This part sits on each end of a toy truck's rear axle shaft and turns the wheel. All places are measured outward along the shaft from the end face of the axle's tube.

- Shaft: steel, 4 mm across as far as 0.3 mm, then tapering, and reduced to 3.7 mm from 0.6 to 8.5 mm, with a knurl of 3.85 mm.
- Wheel: its hub starts at 10.3 mm. It has a hexagonal well, 7.15 mm across flats, whose floor lies at 17 mm. The floor is 1.7 mm thick and has a hole of 2.9 mm.
- The wheel comes off with a screwdriver; the driver stays on the shaft.
- The two drivers also keep the shaft from sliding sideways in the tube, with a few tenths of play.
- Torque: up to 0.081 N m, all on one wheel if the other is in the air.
- The tyre, 46 mm in radius, takes up to 20 N in any direction at the ground.

120,000 a year.

The driver must grip a knurl, carry a wheel and rub lightly on the tube's end. Nylon does all three, and a moulding gives the hexagon and both holes at once.

The bore is 3.62 mm, so the 3.85 mm knurl bites as the driver is pressed on. A chamfer at its mouth guides the shaft. The inner face stands 0.3 mm off the tube, and a driver at each end so limits the shaft's slide.

The round part is 8.6 mm across and ends at 10 mm. From there a hexagon of 7.05 mm runs to 17 mm, with 0.1 mm of play in the wheel's well. The wheel seats on its end face.

A sideways 20 N at the ground gives 920 N mm. The hexagon's root has about 36 mm³ of section modulus, so the stress is 26 MPa, which nylon stands.

A 2.6 mm tapping screw holds the wheel, in a pilot hole of 2.1 mm. A web of 1.3 mm parts this hole from the shaft's bore.

The part in build123d (millimetres):

```python
"""Hex driver. z runs outward along the shaft from the shaft's middle; the end face of the axle's tube lies at z = 53."""

import math
from functools import cache
from build123d import *

DRAFT = 1
WHEEL_PILOT = 2.1
HEX = 7
HEX_Y = (63, 70)
SHAFT_D = 4
REAR_SHAFT_L = 123
END_BORE = 3.62
TUBE_END = 53
DRIVER_Y = TUBE_END + 0.3  # the hex drivers set the shaft's end play


def outline(points, r=0):
    """A polygon whose corners are rounded by r, or each by its own third number."""
    corners = [tuple(p[:2]) for p in points]
    turn = sum(a[0] * b[1] - a[1] * b[0] for a, b in zip(corners, corners[1:] + corners[:1]))
    with BuildSketch() as sketch:
        Polygon(*(corners if turn > 0 else corners[::-1]), align=None)
        for p in points:
            if radius := p[2] if len(p) > 2 else r:
                fillet(sketch.vertices().sort_by_distance((*p[:2], 0))[0], radius)
    return sketch.sketch


def polar(r, angle):
    return r * math.cos(math.radians(angle)), r * math.sin(math.radians(angle))


def drafted(sketch, z0, z1, draft=DRAFT, edge=0, plane=Plane.XY):
    """The sketch at z0, extruded to z1 with its sides leaning in, and its far edges rounded."""
    way = math.copysign(1, z1 - z0)
    solid = Solid.extrude(sketch.face().moved(Location((0, 0, z0))), (0, 0, z1 - z0))
    if draft:
        solid = solid.draft([f for f in solid.faces() if abs(f.normal_at().Z) < 0.5], Plane((0, 0, z0), z_dir=(0, 0, way)), draft)
    if edge:
        solid = solid.fillet(edge, solid.edges().group_by(Axis.Z)[-1 if way > 0 else 0])
    return solid.moved(plane.location)


def pad(sketch, z0, z1, draft=DRAFT, edge=0, plane=Plane.XY):
    add(drafted(sketch, z0, z1, draft, edge, plane))


def pegs(points, d, z0, z1, draft=DRAFT, plane=Plane.XY):
    """Round pegs, d across at z0 and drafted toward z1."""
    h, places = abs(z1 - z0), [Plane((*p[:2], z0), z_dir=(0, 0, z1 - z0)) for p in points]
    tip = d / 2 - h * math.tan(math.radians(draft))
    return [(Solid.make_cone(d / 2, tip, h, at) if draft else Solid.make_cylinder(d / 2, h, at)).moved(plane.location) for at in places]


def boss(points, d, z0, z1, draft=DRAFT, plane=Plane.XY):
    add(pegs(points, d, z0, z1, draft, plane))


def bore(points, d, z0, z1, draft=0, plane=Plane.XY):
    add(pegs(points, d, z0, z1, draft, plane), mode=Mode.SUBTRACT)


def turned(profile, plane=Plane.XY):
    """A solid of revolution about the plane's z, from (radius, place) along its outside."""
    with BuildPart() as part:
        with BuildSketch(Plane.XZ):
            add(outline([(0, profile[0][1]), *profile, (0, profile[-1][1])]))
        revolve(axis=Axis.Z)
    return part.part.moved(plane.location)


def hexagon(flats):
    return outline([polar(flats / math.sqrt(3), 60 * k) for k in range(6)])


@cache
def make_hex_driver():
    with BuildPart() as driver:
        boss([(0, 0)], 8.6, HEX_Y[0], DRIVER_Y)
        pad(hexagon(HEX + 0.05), *HEX_Y, 0.6)
        bore([(0, 0)], END_BORE, TUBE_END, REAR_SHAFT_L / 2)
        add(turned([(SHAFT_D / 2 + 0.3, DRIVER_Y - 0.1), (END_BORE / 2 - 0.1, DRIVER_Y + 0.5)]), mode=Mode.SUBTRACT)
        bore([(0, 0)], WHEEL_PILOT, HEX_Y[1], HEX_Y[0] - 0.2)
    return driver.part


result = make_hex_driver()
```
